This sheet forms the toothed inner part of a servo motor's stator, in a stack 190 mm long. All radii are from the motor's axis.

Inside it turns a rotor of 98.6 mm diameter, which needs 0.7 mm of air all round. Twelve finished coils, evenly spaced, are pushed on from outside. Each has an opening 14.1 mm wide and occupies radii 54.3 to 71.2. A separate yoke then goes over the teeth; its twelve pockets are 14 mm wide at 71.3 and narrow at 45° to 11 mm at 72.8. At each end, three insulator tongues, 2.9 mm wide, enter between teeth at radii 50.75 to 52.25.

The field alternates at up to 133 Hz. Peak torque is 135 N m, or 225 N sideways on each tooth at the bore. Allow for 1,140,000 sheets a year at 0.5 mm.

The coils arrive from outside, so the teeth must have no heads at their outer ends and must still hold together before the yoke is on. I tie them at the bore with bridges only 0.6 mm thick. These make the star one piece and keep the 100 mm bore round, yet are thin enough to saturate, so little flux leaks from tooth to tooth.

Each tooth is 14 mm wide, which passes the coil with 0.1 mm to spare. It gathers the flux of a 26.2 mm pitch. Its bevelled end reaches 0.03 mm deeper than the yoke's pocket and so sits tight. The slot mouths are 3 mm wide and take the insulator's tongues.

More than a million sheets a year justify a progressive die in 0.5 mm M400-50A. Twelve half-shear pegs of 2 mm, one in each tooth at radius 62, lock every sheet to the next without welds that would short the stack.

CAD program (FreeCAD, mm):

```python
"""Stator lamination."""

import math
import FreeCAD as App
import Part
from FreeCAD import Vector

STATOR_BORE = 100
SHEET_T = 0.5
PEG_D, PEG_H, PEG_FIT = 2, 0.25, 0.02  # half-shear pegs, which the die presses into the next sheet of each stack
TEETH, TOOTH_W, TOOTH_FROM, TOOTH_TO, TOOTH_PEG_R = 12, 14, 53.3, 71.3, 62
TOOTH_SEAT, TOOTH_FIT = 1.5, 0.03  # each tooth's bevelled end sits so deep in the yoke, and is tight by the die's clearance
MOUTH_W, MOUTH_H, MOUTH_BRIDGE, SLOT_R = 3, 1.2, 0.6, 0.6  # the bridges tie the teeth together and shut the slots


def slope(length, degrees):
    return length * math.tan(math.radians(degrees))


def polar(radius, degrees):
    return radius * math.cos(math.radians(degrees)), radius * math.sin(math.radians(degrees))


def turned(point, degrees):
    x, y = point
    c, s = polar(1, degrees)
    return x * c - y * s, x * s + y * c


TOOTH_PEGS = [polar(TOOTH_PEG_R, 360 * k / TEETH) for k in range(TEETH)]


def plate(points):
    """A plate of the sheet's thickness with the given corners."""
    corners = [Vector(x, y, 0) for x, y in points]
    return Part.Face(Part.makePolygon([*corners, corners[0]])).extrude(Vector(0, 0, SHEET_T))


def lamination(blank, pegs):
    """A sheet with a pit under each peg. The die pierces the first sheet of a stack instead, to part it from the last"""
    sheet = blank.fuse([Part.makeCylinder(PEG_D / 2, PEG_H, Vector(x, y, SHEET_T)) for x, y in pegs])
    sheet = sheet.cut([Part.makeCylinder((PEG_D - PEG_FIT) / 2, PEG_H, Vector(x, y, 0)) for x, y in pegs])
    return sheet.removeSplitter()


def slot():
    """One slot, between the tooth on +x and the next."""
    half = 180 / TEETH
    mouth = [turned((STATOR_BORE / 2 + h, -MOUTH_W / 2), half) for h in (MOUTH_BRIDGE, MOUTH_H)]
    side, floor = [*mouth, (TOOTH_FROM, TOOTH_W / 2), (TOOTH_TO, TOOTH_W / 2)], (TOOTH_TO, slope(TOOTH_TO, half))
    other = [turned((x, -y), 2 * half) for x, y in side]
    body = plate([*side, floor, *reversed(other)])
    middles = [Vector(x, y, SHEET_T / 2) for x, y in (side[2], floor, other[2])]
    corners = [e for e in body.Edges if any(e.CenterOfMass.distanceToPoint(m) < 1e-3 for m in middles)]
    return body.makeFillet(SLOT_R, corners)


def tooth_ends(fit=0):
    """The line on which the star is parted from the yoke."""
    side = [(TOOTH_TO, -TOOTH_W / 2), (TOOTH_TO + TOOTH_SEAT + fit, TOOTH_SEAT - TOOTH_W / 2)]
    end = [*side, *[(x, -y) for x, y in reversed(side)]]
    return [turned(corner, 360 * k / TEETH) for k in range(TEETH) for corner in end]


star = plate(tooth_ends(TOOTH_FIT))
star = star.cut(Part.makeCylinder(STATOR_BORE / 2, SHEET_T))
first_slot = slot()
star = star.cut([first_slot.rotated(Vector(0, 0, 0), Vector(0, 0, 1), 360 * k / TEETH) for k in range(TEETH)])

result = lamination(star, TOOTH_PEGS)
Part.show(result)
```
